Four nylon strings end at a block on the front plate of a small instrument. The block anchors them and fixes one end of their sounding length.

Measured from the middle of its foot, Y toward the neck and Z up:
- strings of 0.6, 0.9, 0.75 and 0.55 mm at X = −18.75, −6.25, 6.25 and 18.75;
- sounding length ends at Y = 5.5, Z = 8.8;
- pull toward the neck: 140 N together, for years; at most 45 N on one string;
- the front plate is flat ABS, 3 mm thick around three 2.4 mm holes at X = 0 and ±25, Y = 0, which can be reached from behind until the body is closed;
- owners change strings by hand, from outside only;
- wet hands, low price, 50,000 a year.

The strings tip the block with about 1.3 N m (140 N x 9 mm), so it needs a broad foot: 58.5 x 15 mm. It is moulded in ABS, like the plate, so that solvent cement joins them. Three bosses with 1.7 mm pilots take screws from behind as a second hold.

The block is 6.8 mm high and hollow, with 1.8 mm walls and ribs between the strings. A knot enters through a 4 x 4 mm opening in the rear wall. The string then slides through a notch into a slot 0.15 mm wider than itself, and the knot is caught under the top wall. The openings run out at the foot, so the mould needs no slide.

A saddle 1.6 mm thick rises 2 mm above the block. The slots end 8 mm behind it, so the strings bend about 15° over it. The slot ends are rounded to 1 mm where the strings turn.

CAD program (CadQuery, mm):

```python
"""Bridge. The middle of its foot is at X = 0, Y = BRIDGE_Y, Z = TOP_T, not at the origin."""

import cadquery as cq

DRAFT = 2
TOP_T = 2.2
RIB_T = 1.3
GRID_PITCH = 25
BRIDGE_W, BRIDGE_L, BRIDGE_Y, BRIDGE_TOP = 58.5, 15, -181.5, 9
SADDLE_W, SADDLE_T, SADDLE_Y, SADDLE_TOP = 48.5, 1.6, -176, 11
NOTCH_L, NOTCH_W = 3, 2.4
SLOT_L, SLOT_R, SLOT_PLAY = 5, 1, 0.15  # each slot is this much wider than its string
BRIDGE_WALL, KNOT_W, KNOT_H = 1.8, 4, 4
BRIDGE_SCREWS = [(k * GRID_PITCH, BRIDGE_Y) for k in (-1, 0, 1)]
BRIDGE_SPACING = 12.5
STRINGS = (0.6, 0.9, 0.75, 0.55)  # G, C, E, A
BRIDGE_SCREW_L = 8
PILOT_D = 1.7
BOSS_D = 4.6
PAD_H = 0.8
BRIDGE_REAR = BRIDGE_Y - BRIDGE_L / 2


def string_xs(spacing):
    return [(k - 1.5) * spacing for k in range(4)]


def knot_pockets():
    """A pocket under the bridge for each string's knot, which goes in from the rear."""
    outline = (
        cq.Sketch()
        .rect(BRIDGE_W - 2 * BRIDGE_WALL, BRIDGE_L - 2 * BRIDGE_WALL)
        .vertices()
        .fillet(0.6)
        .reset()
        .rarray(BRIDGE_SPACING, 1, 3, 1)  # ribs between the strings
        .rect(RIB_T, BRIDGE_L, mode="s")
        .reset()
        .circle(BOSS_D / 2, mode="s")
        .rarray(BRIDGE_W, 1, 2, 1)  # screw bosses at the end walls
        .slot(BRIDGE_W - 2 * GRID_PITCH, BOSS_D, mode="s")
        .reset()
    )
    pockets = (
        cq.Workplane("XY", origin=(0, BRIDGE_Y, TOP_T))
        .placeSketch(outline)
        .extrude(BRIDGE_TOP - TOP_T - BRIDGE_WALL, taper=1)
    )
    entries = (
        cq.Workplane("XY", origin=(0, 0, TOP_T))
        .pushPoints([(x, BRIDGE_REAR) for x in string_xs(BRIDGE_SPACING)])
        .rect(KNOT_W, 4 * BRIDGE_WALL)
        .extrude(KNOT_H, taper=1)
    )
    return pockets.union(entries)


def make_bridge():
    high = BRIDGE_TOP - TOP_T
    outline = cq.Sketch().rect(BRIDGE_W, BRIDGE_L).vertices().fillet(1.2).reset()
    bridge = (
        cq.Workplane("XY", origin=(0, BRIDGE_Y, TOP_T))
        .placeSketch(outline)
        .extrude(high, taper=1)
        .faces(">Z")
        .edges()
        .fillet(0.7)
    )
    saddle = (
        cq.Workplane("XY", origin=(0, SADDLE_Y, BRIDGE_TOP))
        .slot2D(SADDLE_W, SADDLE_T)
        .extrude(SADDLE_TOP - BRIDGE_TOP, taper=DRAFT)
    )
    bridge = bridge.union(saddle).faces(">Z").edges().fillet(0.6)
    bridge = bridge.cut(knot_pockets())

    # each notch leads into a slot that the string's knot can't pass
    notch_z = TOP_T + KNOT_H - 0.5
    notches = (
        cq.Workplane("XY", origin=(0, BRIDGE_REAR, notch_z))
        .pushPoints([(x, 0) for x in string_xs(BRIDGE_SPACING)])
        .slot2D(2 * NOTCH_L, NOTCH_W, 90)
        .extrude(high)
    )
    for x, d in zip(string_xs(BRIDGE_SPACING), STRINGS):
        slot = (
            cq.Workplane("XY", origin=(x, BRIDGE_REAR, notch_z))
            .rect(d + SLOT_PLAY, 2 * SLOT_L)
            .extrude(high)
        )
        notches = notches.union(slot)
    bridge = bridge.cut(notches)

    slot_ends = cq.selectors.BoxSelector(
        (-BRIDGE_W / 2, BRIDGE_REAR + SLOT_L - 0.01, BRIDGE_TOP - 0.01),
        (BRIDGE_W / 2, BRIDGE_REAR + SLOT_L + 0.01, BRIDGE_TOP + 0.01),
    )
    bridge = bridge.edges(slot_ends).fillet(SLOT_R)  # the strings bend over these

    pilots = (
        cq.Workplane("XY", origin=(0, 0, TOP_T))
        .pushPoints(BRIDGE_SCREWS)
        .circle(PILOT_D / 2)
        .extrude(BRIDGE_SCREW_L - TOP_T - PAD_H + 0.6)
    )
    return bridge.cut(pilots)


result = make_bridge()
```
